- Covers the treble levers of an accordion and lets the reeds breathe.
- Datum: the case's front face and the flat top of its two cheeks. The cheeks stand 274 mm apart, and their front top corner has a 28 mm radius. Only the inner 6 mm of each cheek's edge is flat; beyond that it rounds away.
- The front wall ends 4 mm below the start of the curve. It has 1.6 mm pilots for 2.2 mm screws 12 mm below the start of the curve, 40.5 and 121.5 mm either side of the middle.
- The fingerboard's face stands 142 mm behind the front face. An opening in it, 226 mm wide, reaches 1.6 mm above the cheek tops.
- Levers rise to 7 mm below the cheek tops.
- Air: ten buttons at once, 130 mm² each, through a cloth mesh glued inside.
- Removable; touched by hands.
- 2,000 a year.

One bent sheet can follow the cheeks up the front, round the 28 mm curve and back to the fingerboard, so no frame is needed. I use 1.5 mm aluminium 5052, laser-cut flat, bent once and lacquered. The edges are brushed by hand first, because fingers touch them.

At 283 mm long it rests 4.5 mm on each cheek and stays on the flat part of the edge. At the back, a tongue 218 mm wide and 4 mm deep slips into the fingerboard's opening with 0.1 mm to spare above it. That holds the rear edge without screws, and four screws along the front skirt do the rest.

For air there are 21 slots, 5.5 mm wide, at a pitch of 11.2 mm. Each runs 46 degrees round the curve, about 23 mm, so together they open some 2,600 mm². That is twice the 1,300 mm² asked, which leaves room for what the mesh blocks.

CAD program (FreeCAD, mm):

```python
"""Grille. The origin lies midway along the axis of its curve, 28 mm behind the case's front face and 28 mm below the cheek tops; y runs to the back and z up."""

import math

import FreeCAD as App
import Part
from FreeCAD import Vector

LENGTH = 310
DEPTH = 180
CHEEK = 18
PLAY = 0.2
NOSE_R = 28
LEDGE_W = 24
INNER_L = LENGTH - 2 * CHEEK
BAY = INNER_L - 2 * LEDGE_W  # width of the fingerboard's opening
GRILLE_L, GRILLE_T, SKIRT, SKIRT_R = 283, 1.5, 16.5, 8
SLOTS, SLOT_PITCH, SLOT_W, SLOT_R, SLOT_ARC = 21, 11.2, 5.5, 1.5, (25, 71)
GRILLE_SCREW_X, GRILLE_SCREW_DROP, GRILLE_HOLE = [81 * (i - 1.5) for i in range(4)], 12, 2.4
TONGUE = 4
FINGER_Y = 52

GRILLE_TOP = FINGER_Y + DEPTH / 2 - NOSE_R  # flat run from the curve to the fingerboard
TONGUE_L = BAY - 2 * 4


def nose(radius, thickness, down, back, length):
    """A sheet that runs up the front, round the nose and back over the top."""
    r = radius + thickness
    x = -length / 2
    c = math.sqrt(0.5)

    def line(y1, z1, y2, z2):
        return Part.LineSegment(Vector(x, y1, z1), Vector(x, y2, z2)).toShape()

    def arc(rad):
        return Part.Arc(
            Vector(x, -rad, 0), Vector(x, -rad * c, rad * c), Vector(x, 0, rad)
        ).toShape()

    wire = Part.Wire(
        [
            line(-r, -down, -r, 0),
            arc(r),
            line(0, r, back, r),
            line(back, r, back, radius),
            line(back, radius, 0, radius),
            arc(radius),
            line(-radius, 0, -radius, -down),
            line(-radius, -down, -r, -down),
        ]
    )
    return Part.Face(wire).extrude(Vector(length, 0, 0))


slot = Part.makePlane(
    SLOT_W, GRILLE_T + 1, Vector(-SLOT_W / 2, -NOSE_R - GRILLE_T - 0.5, 0)
).revolve(Vector(0, 0, 0), Vector(-1, 0, 0), SLOT_ARC[1] - SLOT_ARC[0])
corners = sorted(slot.Edges, key=lambda e: e.Length)[:4]
slot = slot.makeFillet(SLOT_R, corners)
slot = slot.rotated(Vector(0, 0, 0), Vector(1, 0, 0), -SLOT_ARC[0])
slots = [
    slot.translated(Vector(SLOT_PITCH * (i - (SLOTS - 1) / 2), 0, 0)) for i in range(SLOTS)
]
tongue = Part.makeBox(
    TONGUE_L, TONGUE, GRILLE_T, Vector(-TONGUE_L / 2, GRILLE_TOP - PLAY, NOSE_R)
)
holes = [
    Part.makeCylinder(
        GRILLE_HOLE / 2,
        3 * GRILLE_T,
        Vector(x, -NOSE_R - 2 * GRILLE_T, -GRILLE_SCREW_DROP),
        Vector(0, 1, 0),
    )
    for x in GRILLE_SCREW_X
]

sheet = nose(NOSE_R, GRILLE_T, SKIRT, GRILLE_TOP - PLAY, GRILLE_L)
skirt_corners = [
    e
    for e in sheet.Edges
    if e.CenterOfMass.z < -SKIRT + 0.01 and e.Length < 2 * GRILLE_T
]
sheet = sheet.makeFillet(SKIRT_R, skirt_corners)

result = sheet.fuse(tongue).removeSplitter().cut(slots + holes)
Part.show(result)
```
